- Last reduction of a servo gearbox, 3.82:1, running in oil at 297 rpm.
- Mating pinion: 17 teeth, normal module 2, 20° pressure angle, 15.3° right-hand helix, profile shift +0.25, teeth 34 mm long. Shaft centres are 85 mm apart.
- Shaft seat: 55.07 mm, with a 16 × 10 × 25 key standing 4 mm proud. A shoulder and a spacer, both 62 mm across, hold the wheel endways.
- Torque: 430 Nm peak, reversing with every stop.
- Play at the teeth: about 0.12 mm with this pinion, which is thinned by 0.06 mm.
- It enters the housing through a 144 × 50 mm opening.
- 400 wheels a year, at a cost that discourages grinding the flanks.

The ratio gives 65 teeth, left-handed to suit the pinion, and a shift of −0.25 keeps the centre distance. The wheel is then 138 mm across and passes the opening. Its 28 mm face leaves 3 mm of pinion tooth at each side, so small height errors don't shorten the contact.

At peak the teeth carry 2 × 430 / 0.135 = 6.4 kN, which calls for case-hardened 16MnCr5. The flanks are hobbed and not ground. The body therefore stays a plain disc, without web or hub, which distorts least in the quench, and the teeth are cut 0.06 mm thin.

The key alone is too short: 15.6 kN on its 9 mm straight part, 4 mm high, would be 430 MPa. The bore is therefore ground to 55 mm, 0.07 mm under the seat. With friction of 0.1 this grips more than 1 kNm, and the broached keyway serves as a back-up.

The part in build123d (millimetres):

```python
"""Helical wheel."""

from math import acos, atan, cos, degrees, hypot, pi, radians, sin, tan
from build123d import *

CENTRES = 85
EDGE = 0.5
HELICAL_MODULE, HELICAL_PINION_TEETH, HELICAL_WHEEL_TEETH, HELICAL_SHIFT, HELICAL_BACKLASH = 2, 17, 65, 0.25, 0.06
HELIX = degrees(acos(HELICAL_MODULE * (HELICAL_PINION_TEETH + HELICAL_WHEEL_TEETH) / (2 * CENTRES)))
WHEEL_Z = (-6, 22)
HOB_NOSE = 0.2  # modules
WHEEL_KEY = (16, 10, 25, 6, 4.3)
WHEEL_BORE = 55


def contour(steps, inside=False, edge=EDGE, blind=None):
    """Points (r, z) along a stepped shaft or bore, with a lead-in on each corner that stands out. blind: the closed end, 0 or -1."""
    way, points = -1 if inside else 1, []
    for k, (d, z0, z1) in enumerate(steps):
        for z, other, along, end in ((z0, k - 1, 1, 0), (z1, k + 1, -1, -1)):
            rise = way * (d - steps[other][0]) / 2 if 0 <= other < len(steps) else 0 if blind == end else 2 * edge
            c = min(edge, rise / 2)
            points += [(d / 2 - way * c, z), (d / 2, z + along * c)][::along] if c > 0 else [(d / 2, z)]
    return points


def half_section(points):
    with BuildSketch(Plane.XZ) as sketch:
        with BuildLine():
            Polyline(*points, close=True)
        make_face()
    return sketch.sketch


def to_axis(points):
    return half_section([(0, points[0][1]), *points, (0, points[-1][1])])


def bore(steps, edge=EDGE, blind=None):
    revolve(to_axis(contour(steps, True, edge, blind)), Axis.Z, mode=Mode.SUBTRACT)


def keyway(key, shaft):
    with BuildSketch() as sketch:
        Rectangle(shaft / 2 + key[4], key[0], align=(Align.MIN, Align.CENTER))
    return sketch.sketch


def gear_outline(module, teeth, backlash, shift=0, helix=0):
    """Involute teeth of 20 degrees with the hob's root fillet, seen along the axis, with a tooth on +x."""
    pressure = atan(tan(radians(20)) / cos(radians(helix)))
    pitch_r = module * teeth / (2 * cos(radians(helix)))
    base_r, tip_r, nose = pitch_r * cos(pressure), pitch_r + module * (shift + 1), HOB_NOSE * module
    half_tooth = (pi / 2 + 2 * shift * tan(radians(20))) / teeth - backlash / (2 * pitch_r)
    depth = module * (1.25 - shift) - nose
    flank = []  # radius, and angle from the tooth's middle
    for slope in (pi / 2, 1.1, 0.75, 0.5, pressure):
        across, height = depth / tan(slope) + nose * cos(slope), pitch_r - depth - nose * sin(slope)
        flank.append((hypot(across, height), half_tooth + (depth * tan(pressure) + nose / cos(pressure) + depth / tan(slope)) / pitch_r - atan(across / height)))
    start = flank[-1][0]
    for k in range(1, 7):
        r = start + (tip_r - start) * (k / 6) ** 1.3
        flank.append((r, half_tooth + tan(pressure) - pressure - tan(acos(base_r / r)) + acos(base_r / r)))

    def point(r, angle, tooth):
        return r * cos(2 * pi * tooth / teeth + angle), r * sin(2 * pi * tooth / teeth + angle)

    (root_r, root_angle), (_, tip_angle) = flank[0], flank[-1]
    with BuildSketch() as sketch:
        with BuildLine():
            for tooth in range(teeth):
                for side in (-1, 1):
                    Spline([point(r, side * angle, tooth) for r, angle in flank])
                ThreePointArc(*[point(tip_r, side * tip_angle, tooth) for side in (-1, 0, 1)])
                ThreePointArc(point(root_r, root_angle, tooth), point(root_r, 0, tooth + 0.5), point(root_r, -root_angle, tooth + 1))
        make_face()
    return sketch.sketch


def helix_lead(teeth):
    return pi * HELICAL_MODULE * teeth / sin(radians(HELIX))


def helical_teeth(teeth, hand, z0, z1):
    twist = hand * 360 * (z1 - z0) / helix_lead(teeth)
    outline = gear_outline(HELICAL_MODULE, teeth, HELICAL_BACKLASH, hand * HELICAL_SHIFT, HELIX).face()
    return Solid.extrude_linear_with_rotation(Location((0, 0, z0), -twist / 2) * outline, (0, 0, z0), (0, 0, z1 - z0), twist)


half = (WHEEL_Z[1] - WHEEL_Z[0]) / 2
with BuildPart() as wheel:
    add(helical_teeth(HELICAL_WHEEL_TEETH, -1, -half, half))
    bore([(WHEEL_BORE, -half, half)])
    extrude(keyway(WHEEL_KEY, WHEEL_BORE), half, both=True, mode=Mode.SUBTRACT)

result = wheel.part
```
